- This is the middle of a fixed axle under a rail cart. It joins two stub axles, on which the wheels turn, and keeps them in line.
- All positions are from the middle of the axle.
- Stub axles: each has a spigot 46.9 mm in diameter and 80 mm long, behind a 60.3 mm shoulder. The shoulders seat 650 mm out on each side.
- Hanger plates with 61.2 mm holes carry the axle at 567 mm on each side. Two more carry the stub axles at 670 mm.
- Worst load: 15 kN on a wheel, which bends the joint at 650 mm with about 0.9 kN m. Nothing rotates.
- Wet and oily floor below; 24 pieces a year.

Thick-walled S355 tube, 60.3 x 8 mm, matches the stub axles' shoulders and passes through the hanger plates. It is sawn to 1,300 mm, so the shoulders seat on its ends.

Each end is opened with a core drill to 47 mm, which leaves 0.1 mm of play on the spigot. The bore is 82 mm deep, so the shoulder seats before the spigot bottoms. A 1 mm chamfer leads the spigot in.

The weakest section is the bored end, with 6.65 mm of wall left. Its section modulus is about 13,600 mm³, so 0.9 kN m gives 66 MPa even if the spigot inside takes nothing.

The stub axles are welded in and close the tube. A 6 mm hole in the underside at mid-length lets the hot air out.

The model, in build123d:

```python
"""Axle tube."""

from build123d import *

VENT_D = 6
AXLE_D, AXLE_WALL, AXLE_L = 60.3, 8, 1300
STUB_D = 47
STUB_IN = 80
BORE_EDGE = 1
DOWN = (Align.CENTER, Align.CENTER, Align.MAX)


def round_tube(d, wall, length):
    with BuildPart() as tube:
        Cylinder(d / 2, length)
        Hole(d / 2 - wall)
    return tube.part


def vented(bar, wall):
    """A section that its neighbours close, with a vent for welding in its underside."""
    with BuildPart() as piece:
        add(bar)
        with Locations(Plane.ZX.offset(bar.bounding_box().max.Y)):
            Hole(VENT_D / 2, wall + 1)
    return piece.part


with BuildPart() as tube:
    add(vented(round_tube(AXLE_D, AXLE_WALL, AXLE_L), AXLE_WALL))
    with Locations(Plane.XY.offset(AXLE_L / 2), Plane.YX.offset(AXLE_L / 2)):
        CounterSinkHole(STUB_D / 2, STUB_D / 2 + BORE_EDGE, STUB_IN + 2, 90)
        with Locations((0, 0, -STUB_IN - 2)):
            Cone(0, STUB_D / 2, 0.3 * STUB_D, align=DOWN, mode=Mode.SUBTRACT)

result = tube.part
```
